In a robot hand, each digit's inner segment turns on a steel axle between two cheeks. This part carries one end of the axle and closes the cheek. Distances are from the cheek's outer face.
- Axle: 4 mm diameter, hardened and ground, with 0.4 mm end chamfers. Its end stands 0.2 mm outside the face.
- Cheek: bored 6.0 mm, with a recess 8.3 mm wide and 0.6 mm deep, and three M1.6 threads on a 10.6 mm circle for screws with 3 mm heads.
- The turning segment's side lies 2.2 mm inside the face. Leave it 0.1 mm of play, and keep it off the cheek, whose inner side is at 2.05 mm.
- Load across the axle: 185 N while turning, 550 N standing still in a knock.
- Stand no more than 1.5 mm proud; the next finger is close.
- Dry indoor use, greased. 2,000 a year.

The axle is hard steel and turns slowly under load, so the cap is its bearing: phosphor bronze, turned from bar and nickel plated. The bore is 4.03 mm. About 1.9 mm of full axle lies in it, so a knock gives 550 / (4 × 1.9) = 72 MPa standing and the drive 24 MPa turning.

The 5.98 mm spigot ends 2.1 mm inside the cheek's face. That is 0.05 mm past the cheek's inner side, so the segment runs against bronze with 0.1 mm of play.

A flange of 8.2 mm fills the recess and stands 0.05 mm proud, so the three screw heads clamp the flange and not the cheek. They overlap it by 0.3 mm. The crown is 6.6 mm wide to pass between the heads, and 1 mm high. The bore's floor lies 0.4 mm beyond the axle's end, and a 1 mm hole goes through it.

CAD program (FreeCAD, mm):

```python
"""Pivot cap. Its axis is z, and z = 0 is the cheek's outer face."""

import math
import FreeCAD as App
import Part
from FreeCAD import Vector

RUN = 0.03
SIDE_PLAY = 0.1
AXLE = 4
RING_W = 11.2
CHEEK_W = 15.6
CAP_D = 6
CAP_FLANGE = 8.2
CAP_RECESS = 0.6
CAP_PROUD = 0.05
CAP_CROWN = 6.6

CAP_INNER, CAP_FLOOR, CAP_TOP, CAP_VENT = (RING_W - CHEEK_W) / 2 + SIDE_PLAY, 0.6, 1, 1  # the floors are 16.8 apart, for an axle of 16.5 at most
CAP_DIMPLE, CAP_DIMPLE_R, CAP_DIMPLE_DEEP = 0.8, 2.4, 0.1

inner = CAP_INNER
points = [((AXLE + RUN) / 2, inner), (CAP_D / 2 - 0.21, inner), (CAP_D / 2 - 0.01, inner + 0.2), (CAP_D / 2 - 0.01, -CAP_RECESS), (CAP_FLANGE / 2, -CAP_RECESS), (CAP_FLANGE / 2, CAP_PROUD), (CAP_CROWN / 2, CAP_PROUD),
          (CAP_CROWN / 2, CAP_TOP - 0.3), (CAP_CROWN / 2 - 0.3, CAP_TOP), (CAP_VENT / 2, CAP_TOP), (CAP_VENT / 2, CAP_FLOOR), ((AXLE + RUN) / 2, CAP_FLOOR)]
profile = Part.Face(Part.makePolygon([Vector(x, 0, z) for x, z in points + points[:1]]))
cap = profile.revolve(Vector(0, 0, 0), Vector(0, 0, 1), 360)

# The dimple, with the drill's point
core = CAP_DIMPLE / 2
down = Vector(0, 0, -1)
dimple = Part.makeCylinder(core, CAP_DIMPLE_DEEP, Vector(CAP_DIMPLE_R, 0, CAP_TOP), down)
point = Part.makeCone(core, 0, core * math.tan(math.radians(20)), Vector(CAP_DIMPLE_R, 0, CAP_TOP - CAP_DIMPLE_DEEP), down)
cap = cap.cut(dimple.fuse(point))

result = cap
Part.show(result)
```
